Each arm of a 110 g toy quadcopter stands on one of these, and a motor hangs inside it. Datum: the floor under the motor's axis, x outboard.

- Arm: flat underside at z = 30.5, 1 mm thick, with 1.6 mm screw holes at (8.7, ±4.9) and 1.4 mm locating holes at (16.7, ±4). Tapping screws 1.4 x 4 mm come from above.
- Motor: 7 mm across, z = 17 to 37, in an 8.9 mm sleeve that ends at z = 27. Leads up to 0.8 mm thick pass inboard of it and loop under it. It sheds about 1 W.
- Rotor bearing: x = 11.1, 6.1 mm across down to z = 27, then 4 mm across down to 24.
- Lens with lamp: fills the outboard wall beyond a curve from x = 9.6, z = 9.5 to x = 18.9, z = 25.9.
- Foot: 3.4 mm stem on the motor's axis, shoulder at z = 2.8, gripping 1.1 mm.

It must survive a 1 m fall, about 1.1 J, without letting the motor be driven down. We need 240,000 a year.

This is a leg and a housing at once, so I make it a closed cup in ABS with a 0.95 mm wall, moulded along its length. It is 27 mm long at the top, where motor and bearing stand side by side, and tapers to about 8 mm at the foot. The inboard wall is nearly upright and leaves room for the leads beside the sleeve.

Two ribs rise to z = 16, 1 mm under the can's rim. In a hard landing the motor lands on them before it can slide far, and a 0.8 mm lead still passes through the gap.

Two bosses take the screws, and two tapered dowels guide the pod into place. The dowels are 1.2 mm across at the root in 1.4 mm holes, so they leave 0.1 mm of play each way. The screws have as much in theirs and may share a sideways knock; dowels 1.3 mm across at the root would take it first. Six slots, 1.4 mm wide at their lower ends, let heat out. They run out at the top edge, and the core forms them without slides; the arm closes them above. The lens opening is also shaped by core and cavity meeting.

The part in build123d (millimetres):

```python
"""Pod. It is drawn with u outward from the middle of the aircraft and v across the arm, then moved so that its origin is the brief's datum."""

import math
from build123d import *

ARM = 106  # middle of the aircraft to a rotor shaft
WALL, DRAFT = 0.95, 1
MODULE, PINION_TEETH, GEAR_TEETH = 0.3, 10, 64
MESH = MODULE * (PINION_TEETH + GEAR_TEETH) / 2
MOTOR_U = ARM - MESH
SCREW_L = 4
PILOT = 1.1
BOSS_D = 3.3
POD = [(2.8, 89.3, 100, 5.2, 3.6), (18, 88.6, 109.6, 6.1, 4.8), (30.5, 88, 115.2, 7, 7.4)]
POD_BOTTOM, POD_TOP, POD_HEEL = POD[0][0], POD[-1][0], 1.6
POD_VENTS, POD_VENT_W, POD_VENT_V = [(91.8, 20.5, 30), (96.1, 23.7, 0), (100.4, 26.9, 0)], 1.4, 6  # u, lower end, turn that sets it square to the wall
WINDOW = [(104.5, 9.5), (105, 14), (106.4, 18), (109.3, 22.1), (113.8, 25.9)]  # u, z of the lens's edge, seen across the arm
POD_FLOOR, FLOOR_Z = 1.1, POD_TOP + 1  # thickness of the pod's floor, and the upper face of the arm's floor over the pod
POD_SCREW, POD_DOWEL, DOWEL_D = (103.6, 4.9), (111.6, 4), 1.2
MOTOR_REST, MOTOR_REST_V, MOTOR_REST_GAP = 1.1, 2.9, 1  # ribs under the can's rim keep a hard landing from driving the motor out; the gap is wider than a lead
FOOT_STEM = 3.4
CARRIER_Z = 37
MOTOR_L = 20


def polar(r, angle):
    return r * math.cos(math.radians(angle)), r * math.sin(math.radians(angle))


def peg(d, z0, z1, draft=DRAFT):
    """A round boss or pin on the z axis: d across at its free end z1, growing toward its root z0."""
    big = d / 2 + abs(z1 - z0) * math.tan(math.radians(draft))
    low, high = (big, d / 2) if z1 > z0 else (d / 2, big)
    base = Plane.XY.offset(min(z0, z1))
    return Solid.make_cone(low, high, abs(z1 - z0), base) if draft else Solid.make_cylinder(d / 2, abs(z1 - z0), base)


def block(x, y, width, length, z0, z1, radius=0.0, angle=DRAFT):
    """A drafted block about (x, y): width by length at its free end z1, growing toward its root z0."""
    with BuildPart() as part:
        with BuildSketch(Plane((x, y, z1))):
            RectangleRounded(width, length, radius) if radius else Rectangle(width, length)
        extrude(amount=z0 - z1)
        if angle:
            draft([f for f in part.faces() if abs(f.normal_at().Z) < 0.01], Plane((x, y, z1), z_dir=(0, 0, z1 - z0)), angle)
    return part.solid()


def pod_section(z, inset=0.0, swell=0.0):
    """The pod's outline at height z: a round about the motor, joined to a second one outboard."""
    a, b, c = POD
    weights = [(z - q[0]) * (z - r[0]) / ((p[0] - q[0]) * (p[0] - r[0])) for p, q, r in ((a, b, c), (b, a, c), (c, a, b))]
    u0, u1, r0, r1 = (sum(w * row[i] for w, row in zip(weights, POD)) for i in range(1, 5))
    c0, c1 = u0 + r0, u1 - r1 - inset / 5 + swell * 0.7
    r0, r1 = r0 - inset, r1 - inset + swell * 0.3
    lean = math.degrees(math.acos((r0 - r1) / (c1 - c0)))
    at = lambda centre, r, angle: Vector(centre, 0, z) + Vector(*polar(r, angle))
    return Wire([
        Edge.make_three_point_arc(at(c1, r1, -lean), at(c1, r1, 0), at(c1, r1, lean)),
        Edge.make_line(at(c1, r1, lean), at(c0, r0, lean)),
        Edge.make_three_point_arc(at(c0, r0, lean), at(c0, r0, 180), at(c0, r0, -lean)),
        Edge.make_line(at(c0, r0, -lean), at(c1, r1, -lean)),
    ])


def lofted(*stretches):
    """One solid from lofts that follow each other, each a list of sections."""
    faces = [face for sections in stretches for face in Shell.make_loft(sections).faces()]
    return Solid(Shell([*faces, Face(stretches[0][0]), Face(stretches[-1][-1])])).fix()


def pod_body(top, inset=0.0):
    bottom, heel = POD_BOTTOM + POD_FLOOR * bool(inset), POD_BOTTOM + POD_HEEL + inset / 2
    corner = [pod_section(bottom + (heel - bottom) * rise, inset + (POD_HEEL - inset) * tuck) for rise, tuck in ((0, 0.8), (0.42, 0.25), (1, 0))]
    return lofted(corner, [pod_section(z, inset) for z in (heel, (heel + top) / 2, top)])


def both_sides(u, v, *z):
    return (u, v, *z), (u, -v, *z)


def window(back=0.0):
    """What lies outboard of the lens's edge."""
    with BuildPart() as part:
        with BuildSketch(Plane.XZ):
            with BuildLine():
                edge = [(u - back, z) for u, z in WINDOW]
                Spline(*edge)
                Polyline(edge[-1], (ARM + 20, edge[-1][1] + 6), (ARM + 20, 0), (edge[0][0] - 0.2, 0), edge[0])
            make_face()
        extrude(amount=15, both=True)
    return part.solid()


FROM_POD = Pos(-MOTOR_U, 0)  # pod and lens have their origin on the floor, under the motor


def pod_outside():
    with BuildPart() as part:
        add(pod_body(POD_TOP))
        add([window(), Pos(MOTOR_U, 0) * peg(FOOT_STEM, 0, POD_BOTTOM + POD_FLOOR + 0.5, 0)], mode=Mode.SUBTRACT)
    return FROM_POD * part.part


def pod_room():
    with BuildPart() as room:
        add(pod_body(POD_TOP + 2, WALL))
        for u, z, turn in POD_VENTS:
            blade = block(0, 0, POD_VENT_W, 8, POD_TOP + 2, z)
            with Locations(*[Pos(u, way * POD_VENT_V) * Rot(0, 0, way * turn) for way in (1, -1)]):
                add(blade.fillet(POD_VENT_W / 2 - 0.1, blade.faces().sort_by(Axis.Z)[0].edges().filter_by(Axis.Y)))
        with Locations(*both_sides(*POD_SCREW)):
            add(peg(BOSS_D - 0.1, POD_BOTTOM + 5, POD_TOP + 3, 0.6), mode=Mode.SUBTRACT)
        with Locations(*both_sides(*POD_DOWEL)):
            add(peg(2 * DOWEL_D, POD_TOP - 9, POD_TOP + 3), mode=Mode.SUBTRACT)
        with Locations(*both_sides(MOTOR_U, MOTOR_REST_V + 2)):
            add(block(0, 0, MOTOR_REST, 4, POD_BOTTOM, CARRIER_Z - MOTOR_L - MOTOR_REST_GAP, 0, 0.6), mode=Mode.SUBTRACT)
    return FROM_POD * room.part


def pod_dowels():
    return [FROM_POD * Pos(*spot) * peg(DOWEL_D - 0.2, POD_TOP, FLOOR_Z - 0.1, 6) for spot in both_sides(*POD_DOWEL)]


def pod_pilots():
    return [FROM_POD * Pos(*spot) * peg(PILOT, FLOOR_Z, FLOOR_Z - SCREW_L - 0.6, 0) for spot in both_sides(*POD_SCREW)]


with BuildPart() as pod:
    add(pod_outside())
    add(pod_room(), mode=Mode.SUBTRACT)
    add(pod_dowels())
    add(pod_pilots(), mode=Mode.SUBTRACT)

result = pod.part
```
